Design the front wall of a bench blotter. It guides a loose lid up and down, and it must stop the lid from coming off while a lead is plugged in.

Take the bottom centre of the wall as datum. It stands against the edge of a 12 mm slab, 250 mm wide, with its foot level with the slab's underside. Two M3 x 12 countersunk screws go into the slab at x ±113.5, 7 mm up. The lid has a slot of 253 x 7.5 mm for this wall, and a 5 mm slot at its other end that must refuse it. The lid's underside works between 29 and 40.3 mm up. A lead with an 8.5 mm sleeve enters level at x 95, its axis 6.9 mm below the lid's underside and 22.4 to 33.4 mm up in use. The lid can shift 1.5 mm sideways. Buffer may splash it. We need 300 a year.

Thickness does the keying. Extruded acrylic sheet of 6 mm holds within 5%, so it is never under 5.7 mm and can't enter the 5 mm slot, yet it runs freely in the 7.5 mm one.

The wall is 250 mm wide and 44 mm high, which keeps it 3.7 mm above the lid's underside at the highest setting. A 1 mm chamfer round both faces leads the slot on.

The lead passes through a window 13 x 22 mm, from 17 to 39 mm up. The sleeve needs 18.2 to 37.7 mm, and the width leaves 2.25 mm each side for the lid's 1.5 mm of play. If the lid is lifted straight up, the sleeve meets the top edge with the lid's underside at 41.7 mm, still below the wall's top. So the lead must be pulled first.

It's routed in two set-ups, with 2 mm corners in the window and countersinks on the outer face.

The model, in CadQuery:

```python
"""Front wall, drawn lying on its inner face: Y is up and Z points outward."""

import cadquery as cq

WIDTH = 250
FRONT_T = 6
WALL_H, WALL_R = 44, 5
WALL_LEAD_IN = 1  # for the lid's slots
WALL_SCREW_X = 113.5
WALL_SCREW_Z = 7
WINDOW_W, WINDOW_H, WINDOW_Z, WINDOW_R = 13, 22, 28, 2
CATHODE_PIN_X = 95
M3_CLEAR = 3.4
M3_SINK = 6.72
WALL_SCREWS = [(-WALL_SCREW_X, WALL_SCREW_Z), (WALL_SCREW_X, WALL_SCREW_Z)]

plate = (
    cq.Workplane("XY")
    .box(WIDTH, WALL_H, FRONT_T, centered=(True, False, False))
    .edges("|Z")
    .fillet(WALL_R)
    .faces("|Z")
    .edges()
    .chamfer(WALL_LEAD_IN)
)

# the black lead passes here and keeps the lid from coming off
window = (
    cq.Workplane("XY")
    .center(CATHODE_PIN_X, WINDOW_Z)
    .rect(WINDOW_W, WINDOW_H)
    .extrude(FRONT_T)
    .edges("|Z")
    .fillet(WINDOW_R)
)

result = (
    plate.cut(window)
    .faces(">Z")
    .workplane(origin=(0, 0, FRONT_T))
    .pushPoints(WALL_SCREWS)
    .cskHole(M3_CLEAR, M3_SINK, 90)
)
```
